- What it does: ties three nodes of a spacecraft's mast into a stiff triangle, and carries a beam that latches two folded solar wings.
- Nodes: aluminium blocks 30 mm thick, their tops in one plane. They stand round the mast's axis at -30°, 90° and 210°, from radius 218 to 274 mm, and are up to 62 mm wide.
- Beam: 24 mm wide, lies on top along the x axis through the mast's centre, with M5 threads at x = ±112 and ±137 mm. The screws come from below.
- Load: at 7 g each wing pushes or pulls along the beam with about 0.4 kN, both the same way.
- The mast's tubes leave the nodes above and below, so the frame may cover only the inner part of each top.
- Quantity: three a year. Vacuum.

A flat triangle holds the nodes in their plane, and folded edges keep it from buckling. I cut it by laser from 2 mm 5052-H32, which folds at a radius of 2 mm and welds to the nodes.

Its sides lie 135 mm from the axis. The blunt tips end at radius 240, so each laps 22 mm onto its node and is welded there. The middle is cut away, which leaves a band 50 mm wide. The beam's holes fall inside that band, at least 9 mm of metal from its edges.

Each long side has a flange turned down, with 30 mm of straight. It starts 30 mm from the corner, because nearer the tip it would run into the node. The cut-out's corners have a 20 mm radius, so that no sharp corner sits where the sides meet.

The wings' 0.8 kN spreads over four M5 in 5.5 mm holes.

CAD program (CadQuery, mm):

```python
"""Gold frame."""

import math
import cadquery as cq

GOLD_NODES = (-30, 90, 210)
GOLD_FRAME = (135, 240)
FRAME_T = 2
FRAME_FLANGE = 30
LATCH_SCREWS = (112, 137)
CLEARANCE = {3: 3.4, 4: 4.5, 5: 5.5, 6: 6.6, 8: 9}


def sin(angle):
    return math.sin(math.radians(angle))


def cos(angle):
    return math.cos(math.radians(angle))


def polar(r, azimuth, side=0):
    return (r * cos(azimuth) - side * sin(azimuth), r * sin(azimuth) + side * cos(azimuth))


def triangle_frame(size, nodes, inset):
    """A sheet lying on z = 0 with its flanges."""
    t = FRAME_T
    apothem, tip = size
    side = (apothem - tip / 2) / cos(30)
    outline = [polar(tip, azimuth, s) for azimuth in nodes for s in (-side, side)]
    frame = cq.Workplane("XY").polyline(outline).close().extrude(t)

    # bends have a radius of one thickness
    length = 2 * (tip * cos(30) - side / 2 - inset)
    flange = (
        cq.Workplane("YZ", origin=(0, -apothem, 0))
        .moveTo(0, 0)
        .lineTo(0, t)
        .threePointArc((-2 * t * sin(45), -t + 2 * t * cos(45)), (-2 * t, -t))
        .lineTo(-2 * t, -t - FRAME_FLANGE)
        .lineTo(-t, -t - FRAME_FLANGE)
        .lineTo(-t, -t)
        .threePointArc((-t * sin(45), -t + t * cos(45)), (0, 0))
        .close()
        .extrude(length / 2, both=True)
    )
    for angle in (0, 120, 240):
        frame = frame.union(flange.rotate((0, 0, 0), (0, 0, 1), angle))
    return frame


LATCH_SPOTS = [(side * x, 0) for side in (1, -1) for x in LATCH_SCREWS]

window = (
    cq.Workplane("XY")
    .polyline([polar(170, azimuth) for azimuth in GOLD_NODES])
    .close()
    .extrude(FRAME_T)
    .edges("|Z")
    .fillet(20)
)
latch_holes = cq.Workplane("XY").pushPoints(LATCH_SPOTS).circle(CLEARANCE[5] / 2).extrude(FRAME_T)

result = triangle_frame(GOLD_FRAME, GOLD_NODES, 30).cut(window).cut(latch_holes)
```
